A subsea gripper shears rope between a moving finger and two fixed hook plates, and this piece ties the plates together at their free edge. The plates' inner faces are 50 mm apart, and the finger's blades run 0.1 mm inside each of them. Take the lower of two M5 screw holes in each plate as datum: the second is 37 mm above it, the plates' outer edge 5 mm outward and their lower edge 8.5 mm below. At full opening the finger's back edge runs from 7.8 mm inward and 33.7 mm up to 1.4 mm outward and 62.4 mm up, and it must not touch. One plate is held to the claw by a single screw and could turn in a cut, so up to 1.8 kN must pass up or down through the tie to the other plate. Sea water; 30 a year.

The tie has to keep the plates at their distance and stop one from turning. Two separate pillars would each bend and tilt on one screw, so I make one block, 50 mm long between the plates, 49.5 mm high and 10 mm thick.

The 1.8 kN acts across the 50 mm length and makes 90 N m. Against the full height the section is 10 x 49.5² / 6 = 4,080 mm3, so the stress is only 22 MPa.

The thickness runs from the plates' outer edge inward. The inner top corner is rounded to 2 mm and clears the finger's back by 0.6 mm at full opening, so the block could not be much higher or thicker there.

It is milled from 316 for the sea water. Its length sets the blades' gap: a block 0.3 mm short, which a general tolerance allows, would take more than the 0.2 mm that both sides have together, and the plates would pinch the blades. So the length is held to 50 ± 0.05 mm. The ends are tapped M5, 8 mm deep, at both screw positions.

The model, in FreeCAD:

```python
"""Cutter bar. The origin lies on the claw's axis, midway between the plates: x points outward, y from plate to plate, z up. The lower screw holes, the datum, are at x = 69, z = 383.5."""

import FreeCAD as App
import Part
from FreeCAD import Vector
from math import radians, tan

PITCH = {2.5: 0.45, 3: 0.5, 4: 0.7, 5: 0.8, 6: 1, 8: 1.25, 10: 1.5}
CLAW_Z = (357, 366, 375)
LUG_WIDTH = 50
CUTTER_SCREWS = [(-22, 381.5), (69, 383.5), (69, 420.5)]


def drill_point(diameter):
    return diameter / 2 / tan(radians(59))


def tapped(origin, inward, size, depth, pitch=None):
    """A blind thread, drilled two pitches deeper."""
    pitch = pitch or PITCH[size]
    core, drilled = tap_drill(size, pitch), depth + 2 * pitch
    thread = Part.makeCylinder(size / 2, depth, origin, inward)
    drill = Part.makeCylinder(core / 2, drilled, origin, inward)
    point = Part.makeCone(core / 2, 0, drill_point(core), origin + inward * drilled, inward)
    return thread.multiFuse([drill, point]).removeSplitter()


def tap_drill(size, pitch):
    return round(size - pitch + 0.001, 1 if size > 3 else 2)


def both(size):
    return (-size / 2, size / 2)


(x, first), (_, last) = CUTTER_SCREWS[1:]
bottom, top = CLAW_Z[2] + 1, last + 5
part = Part.makeBox(10, LUG_WIDTH, top - bottom, Vector(x - 5, -LUG_WIDTH / 2, bottom))
part = part.makeFillet(2, [e for e in part.Edges if e.BoundBox.YLength > LUG_WIDTH / 2])
for y in both(LUG_WIDTH):
    inward = Vector(0, -1 if y > 0 else 1, 0)
    for sx, sz in CUTTER_SCREWS[1:]:
        part = part.cut(tapped(Vector(sx, y, sz), inward, 5, 8))

result = part
Part.show(result)
```
